At the centre of a differential, one long and two short cross shafts meet at right angles in one plane. The short ones need support at their inner ends, and this part gives it.

- Shafts: 18.94 mm. The long one passes right through; the short ones end 13 mm from the centre.
- Pinions on the shafts begin 24 mm from the centre.
- Side gears face the part from both sides, 18 mm from the shafts' plane out to radius 20.5 mm, then sloping in to 13.3 mm at radius 25.5 mm.
- Each short shaft presses sideways, in the plane of the shafts, with about 25 kN.
- The part goes in before the shafts, which are then pushed through it.
- It runs in gear oil, and 2,000 are needed a year.

A short sleeve around the axle's axis, with two 19 mm holes across it, holds all four arms. Its 46 mm diameter stays 1 mm inside the pinions, and its 28 mm width clears the sloping gear faces while leaving 4.5 mm of metal beside each hole.

The bore is 30 mm. Below about 27 mm the four holes would run into each other and leave sharp edges; at 30 mm there is still a wall between them. The sleeve is then 8 mm thick, so 25 kN presses on 19 x 8 mm, about 165 MPa. Tempered 42CrMo4 bears that without hardening, as the shafts do not turn in it.

I turn it from tube, which supplies the bore, then drill and ream the cross holes in a jig so that they meet squarely. Chamfers of 1 mm finish the ends.

The part in CadQuery (millimetres):

```python
"""Spider block."""

import cadquery as cq

LEAD = 1  # lead-in chamfers
SHAFT_HOLE = 19
BLOCK_D, BLOCK_BORE, BLOCK_W = 46, 30, 28

block = (
    cq.Workplane("XY", origin=(0, 0, -BLOCK_W / 2))
    .circle(BLOCK_D / 2)
    .circle(BLOCK_BORE / 2)
    .extrude(BLOCK_W)
    .edges("%CIRCLE")
    .chamfer(LEAD)
)
for plane in ("XZ", "YZ"):
    block = block.cut(
        cq.Workplane(plane).circle(SHAFT_HOLE / 2).extrude(BLOCK_D, both=True)
    )

result = block
```
